- Carries one end of all nine rollers in a bag elevator's cradle.
- Datum: top of a 40 mm wide tube, z = 0; y along the tube from the middle roller.
- Rollers: 50 mm in diameter, 95 mm pitch, axes at z = 115. Their axles end over the tube, 6 mm past its inner edge, and take M8 screws from outside.
- Tube: M5 threads at y = ±142.5 and ±332.5, 29 mm from that inner edge.
- Gripper tines, 30 wide, sweep through midway between rollers, down to z = 80. Roller leads, 5 mm thick, pass out at z = 34.
- Nothing may stand above the rollers' tops.
- Load: 50 kg on two rollers at worst, 123 N at each end, on a bearing 25 mm in from the axle's end.
- Wet soil; 50 a year.

Nine separate brackets would each need aligning. One folded sheet sets all nine axles from a single laser cut, so their pitch and height agree.

An 800 mm strip of 4 mm S235 is folded to an L. Its 34 mm foot lies on the tube; the upright is cut into nine fingers, 40 mm wide, with a 9 mm hole for each axle screw. Between them, 55 mm gaps give a 30 mm tine 12.5 mm on each side. The gaps reach down to z = 28, below both tines and leads.

The fingers end at z = 132, 8 mm under the rollers' tops, and have rounded tips that don't catch a net. Load hardly matters: 123 N, 25 mm inside the finger, bends it with 3.1 N m at most. On 31 x 4 mm beside the hole that is 37 MPa, and the direct load adds 1 MPa, against a yield of 235 MPa. The screwed axles tie this rack to the opposite one and keep the fingers upright.

The foot's holes lie midway between rollers, where a key reaches them. Zinc plating resists the wet soil.

CAD program (CadQuery, mm):

```python
"""Roller rack.

x runs along the tube from the middle roller (the brief's y), y across it from the foot's middle toward the rollers; z = 0 is the tube's top.
The constants' heights count from the floor, where the tube's top is at 230.
"""

import cadquery as cq

CLEAR = {4: 4.5, 5: 5.5, 6: 6.6, 8: 9, 10: 11, 12: 13.5, 14: 16, 16: 17.5, 20: 22}
TINE_PITCH = 95
LINE_Z = 370
ROLLER_D = 50
ROLLERS = 9
ROLLER_Y = [(k - ROLLERS // 2) * TINE_PITCH for k in range(ROLLERS)]
TUBE_H = 60
TUBE_Z = 200
RACK_T, RACK_FOOT, RACK_L, FINGER_W, FINGER_TOP, FINGER_ROOT = 4, 30, 800, 40, 362, 258
RACK_SCREWS, RACK_SCREW_X = [k * 2.5 * TINE_PITCH for k in (-1.4, -0.6, 0.6, 1.4)], 19

TUBE_TOP = TUBE_Z + TUBE_H / 2
ROLLER_Z = LINE_Z - ROLLER_D / 2


def make_roller_rack():
    """A finger for each roller; the gripper's tines pass between them."""
    back = (RACK_FOOT + RACK_T) / 2
    root, tip = FINGER_ROOT - TUBE_TOP, FINGER_TOP - TUBE_TOP

    # the bent sheet: foot and upright, with an inside bend radius of RACK_T
    rack = (
        cq.Workplane("YZ")
        .polyline([
            (-back, 0), (back, 0), (back, tip),
            (back - RACK_T, tip), (back - RACK_T, RACK_T), (-back, RACK_T),
        ])
        .close()
        .extrude(RACK_L / 2, both=True)
    )
    rack = rack.edges("|X").edges(">Y").edges("<Z").fillet(2 * RACK_T)
    rack = (
        rack.edges("|X")
        .edges(cq.selectors.NearestToPointSelector((0, back - RACK_T, RACK_T)))
        .fillet(RACK_T)
    )

    # the gaps between the fingers
    gaps = (
        cq.Workplane("XZ")
        .pushPoints([(y + TINE_PITCH / 2, (root + tip + 20) / 2) for y in ROLLER_Y[:-1]])
        .rect(TINE_PITCH - FINGER_W, tip + 20 - root)
        .extrude(2 * back, both=True)
        .edges("|Y")
        .fillet(8)
    )
    rack = rack.cut(gaps).faces(">Z").edges("|Y").fillet(14)

    # roller axles
    axles = (
        cq.Workplane("XZ")
        .pushPoints([(y, ROLLER_Z - TUBE_TOP) for y in ROLLER_Y])
        .circle(CLEAR[8] / 2)
        .extrude(2 * back, both=True)
    )
    # screws into the tube
    screws = (
        cq.Workplane("XY")
        .pushPoints([(y, back - RACK_T - RACK_SCREW_X) for y in RACK_SCREWS])
        .circle(CLEAR[5] / 2)
        .extrude(2 * RACK_T, both=True)
    )
    return rack.cut(axles).cut(screws)


result = make_roller_rack()
```
